- A small finishing piece on top of a robot's base, behind the foot of each leaning upright. It leads the eye from the upright down to a low rim.
- Datum: the base's flat top; y = 0 is about 3 mm behind the upright at that height, y runs to the rear, x = 0 is the piece's middle.
- Upright: leans back 8°, toward the piece.
- A flare round the upright's foot reaches back to y = 5.6 mm at the base and runs out to y = 0 at a height of 5.5 mm. The piece must clear it.
- The rim alongside stands 11 mm high.
- Flat ground available: x from −18 to +8 mm, y to 80 mm.
- Load: a wiping cloth and cleaning agents.
- The same piece should serve left and right. 6,000 a year.

No load and a visible surface: a small ABS moulding will do, bonded to the base.

It is a wedge 44.5 mm long and 14 mm wide. It starts 17 mm high behind the upright and falls to 11 mm, the height of the rim. The rear top edge is rounded to 4 mm so that a cloth doesn't catch. Being symmetrical about its middle, it fits both sides.

The inside is hollow, with 2 mm walls, which avoids sink marks in such a thick shape. It is open below and toward the upright, where nobody sees in. The lower front corner is cut away on a slope, 8 mm long at the base, and clears the flare by over 2 mm there.

The flanks lean in 0.5 mm each over the height, so the piece leaves a simple mould with a flat parting. The gate is at the foot of the rear end.

The part in build123d (millimetres):

```python
"""Heel trim."""

import math
from functools import cache
from build123d import *

HEEL = (14, 44.5, 17, 11)


def rounded_line(corners, closed=False):
    """A line through corners (x, y) or (x, y, radius)."""
    points, count, runs = [Vector(*c[:2]) for c in corners], len(corners), []
    for k, (corner, here) in enumerate(zip(corners, points)):
        if len(corner) < 3 or corner[2] <= 0:
            runs.append((here, None, here))
            continue
        back, ahead = (points[k - 1] - here).normalized(), (points[(k + 1) % count] - here).normalized()
        half = math.acos(back.dot(ahead)) / 2
        reach, bulge = corner[2] / math.tan(half), corner[2] * (1 / math.sin(half) - 1)
        runs.append((here + back * reach, here + (back + ahead).normalized() * bulge, here + ahead * reach))
    edges = []
    for k, (start, middle, end) in enumerate(runs):
        if middle is not None:
            edges.append(Edge.make_three_point_arc(start, middle, end))
        if closed or k < count - 1:
            edges.append(Edge.make_line(end, runs[(k + 1) % count][0]))
    return Wire(edges)


def region(corners):
    return Face(rounded_line(corners, closed=True))


def shifted(corners, by):
    """The same line, moved to its left."""
    points, moved = [Vector(*c[:2]) for c in corners], []
    ways = [(b - a).normalized() for a, b in zip(points, points[1:])]
    for corner, here, before, after in zip(corners, points, ways[:1] + ways, ways + ways[-1:]):
        point = here + Vector(-before.Y - after.Y, before.X + after.X) * (by / (1 + before.dot(after)))
        radius = corner[2] if len(corner) > 2 else 0
        moved.append((point.X, point.Y, radius and radius - by * math.copysign(1, before.cross(after).Z)))
    return moved


def both_sides(half):
    return [*half, *((-c[0], *c[1:]) for c in reversed(half))]


def prism(face, plane, start, end):
    return Solid.extrude(plane.offset(start) * face, plane.z_dir * (end - start))


def heel_body(inset):
    width, length, front, rear = HEEL
    side_view = shifted([(length, -inset), (length - 0.4, rear, 4), (-inset, front)], inset)
    flanks = both_sides([(width / 2 - inset, -inset), (width / 2 - inset - 0.5, front)])
    return prism(region([*side_view, (-0.3 - inset, -inset)]), Plane.YZ, -width, width) & prism(region(flanks), Plane.XZ, -length, 10)


def heel_relief():
    """Room for the foot trim's flare."""
    return prism(region([(8, 0), (-4, 10), (-4, 0)]), Plane.YZ, -HEEL[0], HEEL[0])


@cache
def make_heel_trim():
    """The wedge behind the foot of an upright."""
    with BuildPart() as trim:
        add(heel_body(0))
        add([heel_body(2), heel_relief()], mode=Mode.SUBTRACT)
    return trim.part


result = make_heel_trim()
```
